Inside each slot of a 24 V motor's stator, something must separate the enamelled wire from the stamped steel. The core is 55 mm long, with a 1.5 mm plastic end piece of the same slot shape at each end. Seen from the motor's axis, the slot lies between two teeth 5.4 mm wide and 30° apart; its flat floor is 32.4 mm out, with corners of 1.25 mm radius. The first layer of 1.5 mm wire runs parallel to each tooth, its centres 3.8 mm from the tooth's middle and starting 22.8 mm out. The part is slid in endways before winding and later varnished. With twelve slots a motor, 120,000 are used a year.

Space decides this part. From the tooth's flank at 2.7 mm to the near side of the wire at 3.05 mm there is only 0.35 mm. Polyester film of 0.25 mm fits, with 0.05 mm of play on the steel and 0.05 mm left for the wire. A moulded wall that thin and 55 mm long would be hard to fill.

The film is cut on a steel-rule die and folded hot into an open trough that follows both flanks and the floor. It starts 21.8 mm from the axis, just inside the first wire's edge at 22.05 mm, and leaves the slot mouth open for the winding needle.

It is 55.95 mm long, so it reaches 0.5 mm into each end piece. The wire then never faces the bare edge of the core. The coils press it into place, and varnish fixes it.

CAD program (build123d, mm):

```python
"""Slot liner."""

from math import cos, radians, sin
from build123d import *

SLOTS = 12
STATOR_SHEETS, STATOR_T = 157, 0.35
STACK = STATOR_SHEETS * STATOR_T
TOOTH_W = 5.4
SLOT_FLOOR = 32.4
SLOT_R = 1.25
LINER_START, LINER_T, LINER_PROUD, LINER_PLAY = 21.8, 0.25, 0.5, 0.05


def turned(point, angle):
    (x, y), c, s = point, cos(radians(angle)), sin(radians(angle))
    return x * c - y * s, x * s + y * c


HALF_SLOT = 180 / SLOTS


def shape(points, plane=Plane.XY):
    """A face through points; a third number rounds that corner."""
    with BuildSketch(plane) as s:
        Polygon(*[p[:2] for p in points], align=None)
        for p in points:
            if len(p) > 2:
                fillet(s.vertices().sort_by_distance(p[:2])[0], p[2])
    face = s.sketch.face()
    return face if face.normal_at().dot(plane.z_dir) > 0 else -face


def slot_side(along, off=0.0):
    """A point on a tooth's flank, seen from the slot whose middle is the X axis."""
    return turned((along, -TOOTH_W / 2 - off), HALF_SLOT)


def slot_corner(off=0.0):
    along = (SLOT_FLOOR - off - (TOOTH_W / 2 + off) * sin(radians(HALF_SLOT))) / cos(radians(HALF_SLOT))
    return slot_side(along, off)


outer, inner = ([slot_side(LINER_START, off), (*slot_corner(off), SLOT_R - off)] for off in (LINER_PLAY, LINER_PLAY + LINER_T))
half = inner[::-1] + outer
with BuildPart() as p:
    extrude(shape([(q[0], -q[1], *q[2:]) for q in half] + half[::-1]), amount=STACK + 2 * LINER_PROUD)

result = p.part
```
